A gripper's cam chamber is open at the front, where chips and fingertips could get in. Close it as far as the three moving jaws allow.

The lid lies in a round recess, 27 mm across and 1 mm deep, and nothing may stand above the housing's face, because customers' fingers sweep over it. From the recess floor, the cam stops 0.5 mm below and the jaws' inner ends pass 0.27 mm below. The jaws' upper parts are 7.97 mm wide and rise through the lid's plane at 0°, 120° and 240°. Fully closed, they reach in to radius 8.4; they open outward by 4 mm. Their inner ends, below the lid, then stand at radius 7.9.

Three M2 countersunk screws, heads 3.6 mm across, go into threads on a 20.5 mm circle, midway between the jaws. The lid carries no working load, but it sees knocks and oily parts. It comes off when the rod seal is changed. We need 2,000 a year.

With only 1 mm of depth and no working load, this is a flat sheet part. Stainless 304, 1 mm thick, fills the recess flush and resists rust and knocks. It is laser-cut, drilled and countersunk in a jig, tumbled and blackened.

The disc is 26.7 mm across, 0.15 mm clear of the recess all round. Three notches, open at the rim, let the jaws through. Each is 8.4 mm wide, about 0.2 mm clear on either side, and starts at radius 7.6, which leaves 0.8 mm in front of a closed jaw for the lid's play and the tolerances of the jaws' travel. The notches stay open to fine dust. With the jaws open they also let in the smallest chips: a slit at least 0.3 mm wide is left between each notch's end at radius 7.6 and the jaw's inner end at 7.9. Notches starting at radius 6.8 would leave at least 1.1 mm there, and larger chips would get in.

The screw holes are 2.4 mm with a 90° countersink to 3.8 mm. The countersink is 0.7 mm deep, so the heads sit flush and 0.3 mm of straight hole remains beneath.

The part in CadQuery (millimetres):

```python
"""Cover."""

import cadquery as cq

SECTOR = 60  # degrees from a jaw to the screw hole beside it
COVER_D = 26.7
COVER_T = 1
NOTCH_R, NOTCH_W = 7.6, 8.4  # close to the open jaws' inner ends at 7.9, clear of the closed jaws at 8.4
SCREW_CIRCLE = 20.5
SCREW_HOLE_D, SCREW_SINK_D = 2.4, 3.8

cover = (
    cq.Workplane("XY")
    .circle(COVER_D / 2)
    .extrude(COVER_T)
    .faces(">Z")
    .workplane()
    .polarArray(NOTCH_R, 0, 360, 3)
    .rect(COVER_D, NOTCH_W, centered=(False, True))
    .cutThruAll()
    .faces(">Z")
    .workplane(origin=(0, 0, COVER_T))
    .polarArray(SCREW_CIRCLE / 2, SECTOR, 360, 3)
    .cskHole(SCREW_HOLE_D, SCREW_SINK_D, 90)
)

result = cover
```
